- Short shaft in a fraction collector. A bevel gear turns it, and it swings a finger that pushes a row of test-tube racks.
- Datum: the point where its axis crosses that of the driving shaft, which is 6 mm thick and runs through at right angles.
- Gear: bore 6 mm, hub to 19 mm from the datum, M3 set screw at 15.5.
- Plastic bearing: bore 6.1 mm, from 19.2 to 42.3.
- Finger: bore 6 mm, blade centred at 47.5, hub to 55, M3 set screw at 52. It pushes at a radius of 22 mm.
- Both set screws come from the same side, and gear and finger must keep their angle to each other.
- At a jam the motor's whole 0.5 N m can reach this shaft. Speed: 20 rpm.
- Spilt sugar and salt solution drips past it.
- Two per collector, 240 a year.

Gear, bearing and finger all suit a plain 6 mm bar, so I buy ground stainless bar, cut it, and face and chamfer the ends. The surface is ready to run in plastic, and stands splashes of salt solution far better than plain steel.

At a jam, 0.5 N m twists it with about 16 x 500 / (3.14 x 5.5^3) = 15 MPa, taken where the flats thin it to 5.5 mm. The finger then pushes with 23 N, 5.2 mm outside the bearing, which adds 6 MPa of bending. Both are small.

The shaft runs from 7.5 to 56.5 mm, 49 mm in all. It stays 4.5 mm clear of the driving shaft and ends 1.5 mm past the finger's hub.

Two flats, 5 mm long and 0.5 deep, lie under the set screws at 15.5 and 52 mm. They are milled on the same side, which fixes the finger's angle to the gear and keeps the screws from slipping round.

CAD program (build123d, mm):

```python
"""Row shaft."""

from build123d import *

CUT = Mode.SUBTRACT
RACK_PITCH = 18
RACK_TUBES = 6
RACK_L = RACK_TUBES * RACK_PITCH
SHAFT_D = 6
KEEL_Y = 6.5
ROW_FINGER_Y = RACK_L / 2 - KEEL_Y
MITRE_SCREW = 15.5
SHAFT_START = 7.5


def block(x, y, z, mode=Mode.ADD):
    """A box between three pairs of coordinates."""
    with Locations((sum(x) / 2, sum(y) / 2, sum(z) / 2)):
        Box(abs(x[1] - x[0]), abs(y[1] - y[0]), abs(z[1] - z[0]), mode=mode)


def turned(*outline, mode=Mode.ADD):
    """Revolves an outline of (diameter, z) about Z; a third number chamfers that corner."""
    corners = [Vector(p[0] / 2, 0, p[1]) for p in outline]
    points = []
    for k, (corner, p) in enumerate(zip(corners, outline)):
        beside = (corners[k - 1], corners[(k + 1) % len(corners)])
        points += [corner + (other - corner).normalized() * p[2] for other in beside] if len(p) > 2 else [corner]
    revolve(Face(Wire.make_polygon(points)), Axis.Z, mode=mode)


def rod(d, z0, z1, edge=0, mode=Mode.ADD):
    """A cylinder along Z, chamfered at both ends by edge."""
    ends = (edge,) if edge else ()
    turned((0, z0), (d, z0, *ends), (d, z1, *ends), (0, z1), mode=mode)


end = ROW_FINGER_Y + 9
flats = (MITRE_SCREW, ROW_FINGER_Y + 4.5)

with BuildPart() as shaft:
    rod(SHAFT_D, SHAFT_START, end, 0.4)
    for z in flats:
        block((-3, 3), (2.5, 3), (z - 2.5, z + 2.5), CUT)

result = shaft.part
```
